- Sliding rod that opens and closes a toy gripper.
- Datum: gripper axis, y up from the height of the drive pinion's axis, x across, z to the rear. Positions are with the gripper open.
- Pinion: 16 teeth, module 1, axis along x at z = 13.5, teeth from x = −2.0 to 3.6.
- Stroke: 18 up and 2 down.
- Guide: slot from x = −6.2 to 6.2 and z = −4.45 to 4.45. Above y = −1.5 it narrows to x = −6.2 to 3.7. Behind the slot, a groove for drive teeth spans x = −2.15 to 3.75, to z = 6.75. A floor under it at y = −24.2 stops the teeth at 2 down.
- Lower end: finger carrier at y = −68, with a recess 12.2 × 8.7, 1.5 deep, and a central 2.6 mm hole for a 2.3 × 12 tapping screw from below, which reaches 9.3 into the rod.
- Load: 38 N along y when the drive slips.
- Indoors; 50,000 a year.

With the pinion's axis at 13.5 mm and a pitch radius of 8, the rack's pitch line lies at z = 5.5, just behind the rod. Nine teeth cover the 20 mm stroke. They are 5.2 mm wide, to suit the pinion.

If one tooth takes all 38 N at its tip, the bending stress at its 2.38 mm root is 6 × 38 × 2.15 / (5.2 × 2.38²) ≈ 17 MPa. ABS carries that, so rod and rack are one moulding.

The body is 12 × 8.5 mm. Its upper part is cut back to 9.5 mm to pass the narrow guide. The shoulder sits at y = −23.5, which allows 22 mm of rise for an 18 mm stroke.

Zigzag pockets 6.1 mm deep open at the front face and leave diagonal ribs on a 2.4 mm back wall. The mould parts in the middle plane. A slide forms the screw pilot in the lower end, which holds the finger carrier.

The part in CadQuery (millimetres):

```python
"""Stem."""

from math import pi, radians, tan
import cadquery as cq

draft = 0.6
wall = 1.8
corner_r = 0.8
lead_in = 0.3
pressure_angle = 20
addendum = 0.9
coarse = 1
rack_backlash = 0.1
rack_pinion_z = 16
claw_x = -13.5
frame_half = 2.2
stem_w = 12
stem_t = 8.5
stem_end = -68
stem_eye = -0.5
rack_top, rack_span = 4.1, (-1.8, 3.4)
stem_neck = 3.5
stem_shoulder = -23.5


def taper(length):
    return 2 * abs(length) * tan(radians(draft))


def stem_pilot():
    return cq.Solid.makeCone(0.95, 0.8, 12, cq.Vector(0, stem_end - 2, 0), cq.Vector(0, 1, 0))


def make_stem():
    half, lean = stem_t / 2, tan(radians(pressure_angle))
    neck, bevel = (-stem_w / 2, stem_neck), 2 * lead_in
    eye = (sum(neck) / 2, stem_eye)

    shank = (
        cq.Workplane("XY")
        .polyline([
            (neck[0], stem_end),
            (stem_w / 2, stem_end),
            (stem_w / 2, stem_shoulder - bevel),
            (stem_w / 2 - bevel, stem_shoulder),
            (neck[0], stem_shoulder),
        ])
        .close()
        .extrude(half, both=True, taper=draft)
    )
    arm = (
        cq.Workplane("XY")
        .moveTo(neck[0], stem_shoulder - 10)
        .lineTo(neck[1], stem_shoulder - 10)
        .lineTo(neck[1], stem_eye)
        .threePointArc((eye[0], stem_eye + (neck[1] - neck[0]) / 2), (neck[0], stem_eye))
        .close()
        .extrude(half, both=True, taper=draft)
    )
    part = shank.union(arm)

    # the rack closes the eye behind
    depth = stem_t - 2.4
    part = part.cut(cq.Workplane(obj=cq.Solid.makeCone(
        (6 + taper(depth)) / 2, 3, depth, cq.Vector(*eye, -half), cq.Vector(0, 0, 1))))

    # Zigzag ribs in the front face
    front = cq.Workplane("XY", origin=(0, 0, -half))
    rib_end, rib_top = -55.6, -4.8
    ribbed = (
        front.moveTo(-stem_w, rib_end)
        .rect(stem_w + stem_neck - wall, rib_top - rib_end, centered=False)
        .extrude(depth, taper=draft)
        .union(
            front.moveTo(-stem_w, rib_end)
            .rect(2 * stem_w, stem_shoulder - wall - rib_end, centered=False)
            .extrude(depth, taper=draft)
        )
    )
    for k in range(9):
        x, y = (-1) ** k * (wall - stem_w / 2), -5.6 - 6.4 * k
        triangle = (
            cq.Sketch()
            .polygon([(x, y + 5.3), (x, y - 5.3), (-0.76 * x, y), (x, y + 5.3)])
            .vertices()
            .fillet(0.4)
        )
        part = part.cut(front.placeSketch(triangle).extrude(depth, taper=draft).intersect(ribbed))

    # A pocket with rounded inside corners, in both faces
    hollow = (
        front.moveTo(wall - stem_w / 2, stem_end + 1.8)
        .rect(stem_w - 2 * wall, -57.2 - (stem_end + 1.8), centered=False)
        .extrude(half - 2.2, taper=draft)
        .edges("not <Z")
        .fillet(corner_r)
    )
    part = part.cut(hollow).cut(hollow.mirror("XY"))

    # Rack on the neck's back, at its +x edge, nearly as wide as its pinion
    pitch_line, thick = -claw_x - coarse * rack_pinion_z / 2, (pi * coarse / 2 - rack_backlash) / 2
    ys = [rack_top - k * pi * coarse for k in range(9)]
    rack_w = rack_span[1] - rack_span[0]
    part = part.union(
        cq.Workplane("XY", origin=(rack_span[0], stem_eye, frame_half + 0.2))
        .box(rack_w, rack_top + 1.25 - stem_eye, half - frame_half - 0.2, centered=False)
    )
    for y in ys:
        tooth = [
            (y + s * (thick + (pitch_line - z) * lean), z)
            for s, z in (
                (-1, half - 0.1),
                (1, half - 0.1),
                (1, pitch_line + addendum),
                (-1, pitch_line + addendum),
            )
        ]
        part = part.union(
            cq.Workplane("YZ", origin=(rack_span[0], 0, 0)).polyline(tooth).close().extrude(rack_w)
        )

    return part.cut(cq.Workplane(obj=stem_pilot()))


result = make_stem()
```
